Requirements for the sealing lip of a vacuum suction cup. It hangs from a firm polyurethane bellows and touches sheet-metal panels. Datum: the work plane (z 0) and the centreline (radius r), in mm.

- Seal at -0.7 bar and hold 39.5 N on flat, smooth sheet; follow panels curved to a 30 mm radius.
- Join the bellows permanently along r/z 10.75/5.3, 10.15/4.01, 12.93/2.66 and 12.5/1.59, with the middle corners rounded 0.8 and 0.5. The outside continues the bellows' waist curve, radius 1.1.
- Eight air ways, evenly spaced, arrive in the bellows' underside at r 12.5, falling outward at 22°, 0.3 deep and 0.8 wide at the floor. Vacuum must reach the sealing rim even when everything lies flat.
- The bellows' rounded fold, lowest at r 14.3, z 8.6, comes down on the lip's back and must not cling.
- Stay within a 40 mm circle.
- Panels are painted later: no silicone.

Following a 30 mm radius calls for a very soft lip: polyurethane rubber of 30 Shore A. It is poured onto the bellows while that is only gelled, so the two cure together and bond.

The force alone needs a 26.8 mm circle. I seal from 32.6 mm outward on a 35 mm lip, which gives an ideal 58 N and leaves room for peeling. The flat land is 0.8 mm wide. The mould parts 0.4 mm up the rim, so no flash line crosses the land.

Behind the land the underside is hollow, about 1 mm deep, which keeps the rim pressed on the work when the lip flattens. The eight air ways continue across the heel into this hollow; being sunk, they cannot lift the seal.

The back slopes at 26° and covers the firm collar with 0.8 mm of soft rubber. Eight round bumps, 0.55 mm high on a 28.5 mm circle, meet the fold at points, so it cannot cling.

CAD program (FreeCAD, mm):

```python
"""Lip."""

import FreeCAD as App
import Part
from FreeCAD import Vector
from math import cos, radians, sin, tan

WAIST_D = 21.5
WAIST_Z = 5.3
WAIST_R = 1.1
WAIST_BORE_D = 17.4
WAIST_INNER_R = 1.2
SCARF_ANGLE = 25  # between the bond and the waist's outside
SCARF_R = 0.8
COVER = 0.8  # soft layer on the collar's back
COLLAR_D = 25.0
COLLAR_EDGE_R = 0.5
LIP_D = 35.0
LIP_SLOPE = 26
LIP_TOP_R = 0.9
LIP_FOOT_R = 0.4
LIP_UNDER_SLOPE = 22
HEEL_D = 27.4  # where the underside levels off into the hollow
HEEL_Z = 1.1
HEEL_R = 1.5
HOLLOW_D = 31.4
HOLLOW_Z = 1.0
HOLLOW_R = 0.8
SEAL_D = 32.2  # inner edge of the flat sealing land
SEAL_R = 0.3
AIRWAY_CIRCLE_D = 27.8  # sunk air ways lead the vacuum under collar and heel to the hollow, one under each bump
AIRWAY_LENGTH = 2.2
AIRWAY_WIDTH = 0.8
AIRWAY_DEPTH = 0.3  # from the waist's bore to the heel
AIRWAY_DRAFT = 30
BUMPS = 8  # evenly spaced
BUMP_CIRCLE_D = 28.5
BUMP_D = 1.6
BUMP_HEIGHT = 0.55


def step(point, angle, length):
    """The (r, z) that lies `length` from a point, `angle` degrees above the outward radius."""
    return point[0] + length * cos(radians(angle)), point[1] + length * sin(radians(angle))


def meet(a, angle_a, b, angle_b):
    """The corner of two lines, each given by a point and an angle."""
    across = (b[0] - a[0]) * sin(radians(angle_b)) - (b[1] - a[1]) * cos(radians(angle_b))
    return step(a, angle_a, across / sin(radians(angle_b - angle_a)))


def on_xz(point):
    """The place of an (r, z) in the section's plane."""
    return Vector(point[0], 0, point[1])


def round_off(before, corner, after, radius):
    """Start, middle and end of the arc that fillets a corner between its two neighbours."""
    corner = on_xz(corner)
    back = (on_xz(before) - corner).normalize()
    ahead = (on_xz(after) - corner).normalize()
    half = back.getAngle(ahead) / 2
    middle = (back + ahead).normalize() * (radius / sin(half) - radius)
    return corner + back * (radius / tan(half)), corner + middle, corner + ahead * (radius / tan(half))


SEAM = (WAIST_D / 2, WAIST_Z)
WAIST_CENTRE = (WAIST_D / 2 + WAIST_R, WAIST_Z)
WAIST_FOOT = step(WAIST_CENTRE, -90 - LIP_SLOPE, WAIST_R)
HEEL = (HEEL_D / 2, HEEL_Z)
COLLAR_EDGE = meet(HEEL, -LIP_UNDER_SLOPE, (COLLAR_D / 2, 0), 90)
COLLAR_BACK = step(WAIST_FOOT, -90 - LIP_SLOPE, COVER)
COLLAR_TOP = meet(COLLAR_BACK, -LIP_SLOPE, COLLAR_EDGE, 90 - LIP_UNDER_SLOPE)
SCARF_FOOT = meet(COLLAR_BACK, -LIP_SLOPE, SEAM, 90 - SCARF_ANGLE)
BOND = [SEAM, SCARF_FOOT, COLLAR_TOP, COLLAR_EDGE]
BUMP_SEAT = meet(WAIST_FOOT, -LIP_SLOPE, (BUMP_CIRCLE_D / 2, 0), 90)
AIRWAY_MOUTH = AIRWAY_WIDTH + 4 * AIRWAY_DEPTH * tan(radians(AIRWAY_DRAFT))


def airway_run():
    """The room of one air way from the heel up the sloping underside, over the bond and out into the waist's bore."""
    inward = step((0, 0), 180 - LIP_UNDER_SLOPE, (HEEL_D - WAIST_BORE_D) / 2 + WAIST_INNER_R)
    x = HEEL_D / 2
    low = HEEL_Z - AIRWAY_DEPTH
    high = HEEL_Z + AIRWAY_DEPTH
    profile = Part.makePolygon([
        Vector(x, -AIRWAY_MOUTH / 2, low),
        Vector(x, AIRWAY_MOUTH / 2, low),
        Vector(x, AIRWAY_WIDTH / 2, high),
        Vector(x, -AIRWAY_WIDTH / 2, high),
        Vector(x, -AIRWAY_MOUTH / 2, low),
    ])
    return Part.Face(profile).extrude(on_xz(inward))


def airway_slot(width, z):
    """Outline of the air way across the heel at a height."""
    r = width / 2
    x1 = (AIRWAY_CIRCLE_D - AIRWAY_LENGTH + AIRWAY_WIDTH) / 2
    x2 = (AIRWAY_CIRCLE_D + AIRWAY_LENGTH - AIRWAY_WIDTH) / 2
    return Part.Wire([
        Part.LineSegment(Vector(x1, -r, z), Vector(x2, -r, z)).toShape(),
        Part.Arc(Vector(x2, -r, z), Vector(x2 + r, 0, z), Vector(x2, r, z)).toShape(),
        Part.LineSegment(Vector(x2, r, z), Vector(x1, r, z)).toShape(),
        Part.Arc(Vector(x1, r, z), Vector(x1 - r, 0, z), Vector(x1, -r, z)).toShape(),
    ])


def around(shape):
    """Copies of a shape, one for each bump."""
    return [shape.rotated(Vector(0, 0, 0), Vector(0, 0, 1), i * 360 / BUMPS) for i in range(BUMPS)]


hollow = (HOLLOW_D / 2, HOLLOW_Z)
seal_edge = (SEAL_D / 2, 0)
rim_foot = (LIP_D / 2, 0)
rim_top = meet(WAIST_FOOT, -LIP_SLOPE, rim_foot, 90)
bump_r = (BUMP_D ** 2 / 4 + BUMP_HEIGHT ** 2) / (2 * BUMP_HEIGHT)
bump_centre = step(BUMP_SEAT, 90 - LIP_SLOPE, BUMP_HEIGHT - bump_r)

# Back, sealing rim, hollow underside, and the scarf that runs up to the waist
outline = [WAIST_FOOT, rim_top, rim_foot, seal_edge, hollow, HEEL, *reversed(BOND)]
radii = {
    rim_top: LIP_TOP_R,
    rim_foot: LIP_FOOT_R,
    seal_edge: SEAL_R,
    hollow: HOLLOW_R,
    HEEL: HEEL_R,
    COLLAR_TOP: COLLAR_EDGE_R,
    SCARF_FOOT: SCARF_R,
}
waist_middle = step(WAIST_CENTRE, -90 - (90 + LIP_SLOPE - 90) / 2 - 45 + LIP_SLOPE, WAIST_R)
section = [Part.Arc(on_xz(SEAM), on_xz(waist_middle), on_xz(WAIST_FOOT)).toShape()]
start = on_xz(WAIST_FOOT)
for before, corner, after in zip(outline, outline[1:], outline[2:]):
    if corner in radii:
        arc = round_off(before, corner, after, radii[corner])
        section.append(Part.LineSegment(start, arc[0]).toShape())
        section.append(Part.Arc(*arc).toShape())
        start = arc[2]
    else:
        section.append(Part.LineSegment(start, on_xz(corner)).toShape())
        start = on_xz(corner)
section.append(Part.LineSegment(start, on_xz(SEAM)).toShape())
lip = Part.Face(Part.Wire(section)).revolve(Vector(0, 0, 0), Vector(0, 0, 1), 360)

# Air ways across the heel, and on from there to those of the collar
slot = Part.makeLoft([
    airway_slot(AIRWAY_WIDTH, HEEL_Z + AIRWAY_DEPTH),
    airway_slot(AIRWAY_MOUTH, HEEL_Z - AIRWAY_DEPTH),
], True, True)
lip = lip.cut(around(slot))
lip = lip.cut(around(airway_run()))

# Bumps on the back keep the fold from clinging to the lip: spherical caps, square to the slope
lip = lip.multiFuse(around(Part.makeSphere(bump_r, on_xz(bump_centre))))

result = lip.removeSplitter()
Part.show(result)
```
